A levelling gimbal swings on ball bearings, and each axis has an idle end. There the bearing needs a steady push along the axis, so that the pair has no play. This part closes the housing and gives that push.

Depths are from the housing's outer face:
- Bearing seat: 24 mm bore. The bearing's outer ring starts 3 mm down. Its inner ring, 15.8 mm across, turns.
- Shaft: 12 mm, ends 2 mm down.
- Three nested wave washers, 23.6 outside and 18.8 inside, lie on the outer ring. They give the wanted 200 N at a total height of 1.8 mm.
- Four M4 threads at (±19, ±9).

It works in dry air near 2 °C, and the gimbal moves only a few times a year. Quantity: 20 a year.

The push depends on one length. The bearing lies 3 mm down and the washers want 1.8, so a spigot 1.2 mm long sets the 200 N as soon as the cap sits flat on the housing. No one has to adjust anything.

The spigot is a ring, 23.96 mm outside for the 24 mm bore and 18 inside. It presses on the washers over all but the outer 0.12 mm of their width, where its chamfer is, and stays clear of the shaft and the turning inner ring. A small chamfer helps it in.

The plate is 48 × 28 and 4 thick, with four 4.5 mm holes. Each screw holds only 50 N. It stays closed in the middle, which keeps dirt out, and the shaft ends 2 mm short of it.

I mill it from 6061 plate, spigot side first, so that the seating face and the spigot are cut in one set-up.

The part in build123d (millimetres):

```python
"""Bearing cap."""

import math
from functools import cache
from build123d import *

CLEAR = {2.5: 2.9, 3: 3.4, 4: 4.5, 5: 5.5, 6: 6.6, 8: 9, 12: 13.5, 16: 17.5}
GIMBAL_BEARING = (12, 24, 6)
WAVE_T = 0.3
WAVE_H = 1.2
WAVE_NEST = 3
WAVE_ROOM = WAVE_H + (WAVE_NEST - 1) * WAVE_T
CAP_SCREWS = [(x, y) for x in (-19, 19) for y in (-9, 9)]
SPIGOT_L, SPIGOT_BORE, FIT = 3, 20, 0.04
IDLE_CAP = (48, 28, 4)


def chamfered(profile):
    """A profile's points, with its chamfers cut."""
    points = []
    for before, (r, z, *edge), after in zip(profile[-1:] + profile[:-1], profile, profile[1:] + profile[:1]):
        for a, b, *_ in (before, after) if edge else ():
            share = edge[0] / math.hypot(a - r, b - z)
            points.append((r + (a - r) * share, z + (b - z) * share))
        if not edge:
            points.append((r, z))
    return points


def half_section(profile):
    with BuildSketch(Plane.XZ) as half:
        Polygon(*chamfered(profile), align=None)
    return half.sketch


def spigot(d, bore, length):
    """A ring under z = 0 that enters the bearing's seat and presses on the wave washers."""
    revolve(half_section([(bore / 2, 0), (bore / 2, -length), (d / 2 - FIT / 2, -length, 0.3), (d / 2 - FIT / 2, 0)]), Axis.Z)


def end_cap(size, screws, thread, d, bore, length):
    with BuildPart() as cap:
        with BuildSketch():
            RectangleRounded(*size[:2], 2)
            with Locations(*screws):
                Circle(CLEAR[thread] / 2, mode=Mode.SUBTRACT)
        extrude(amount=size[2])
        spigot(d, bore, length)
    return cap.part


IDLE_CAP_SPIGOT = (GIMBAL_BEARING[1], SPIGOT_BORE - 2, SPIGOT_L - WAVE_ROOM)


@cache
def make_bearing_cap():
    return end_cap(IDLE_CAP, CAP_SCREWS, 4, *IDLE_CAP_SPIGOT)


result = make_bearing_cap()
```
